A gear unit hangs on a machine's 20 mm steel shaft. A shrink disc clamps it at one end of its hollow shaft; at the other end the machine's shaft needs a close guide, and that is your part. It sits in a counterbore in the hollow shaft, 24 mm in diameter and 13 mm deep from the end face, and must not stand out of it.

Both shafts turn together, so nothing runs in it. But it carries up to 850 N across the axis, the load goes round once a turn, and after years in damp air the machine's shaft must still pull out by hand. Make it for 3,000 units a year, one in each.

The risk is fretting and rust between two steel shafts, not wear from running. Phosphor bronze will not rust onto the machine's shaft, and the pressure is low: 850 N over 20 x 13 mm is 3.3 MPa.

It is a plain ring turned from bar, 13 mm long to fill the counterbore. The outside is 24.06 mm, a press of 0.06 mm, so it needs no other fastening. Pressing closes the bore by about 0.05 mm, so I turn it to 20.08 mm and expect 20.03 mm when fitted. That guides the shaft closely and still lets it slide.

A 0.5 mm chamfer outside leads the bush into its seat. Another in the bore, at the outer end, leads the machine's shaft in.

The model, in CadQuery:

```python
"""Support bush."""

import cadquery as cq

LEAD_IN = 0.5
BUSH_PRESS = 0.06
OUTPUT_BORE = 20
BUSH_D = 24
BUSH_L = 13

bush = (
    cq.Workplane("XY")
    .circle((BUSH_D + BUSH_PRESS) / 2)
    .extrude(BUSH_L)
    .faces("<Z")
    .edges()
    .chamfer(LEAD_IN)
    .faces(">Z")
    .workplane()
    .hole(OUTPUT_BORE + 0.08)  # the press closes its bore by 0.05
    .faces(">Z")
    .edges(cq.selectors.RadiusNthSelector(0))
    .chamfer(LEAD_IN)
)

result = bush
```
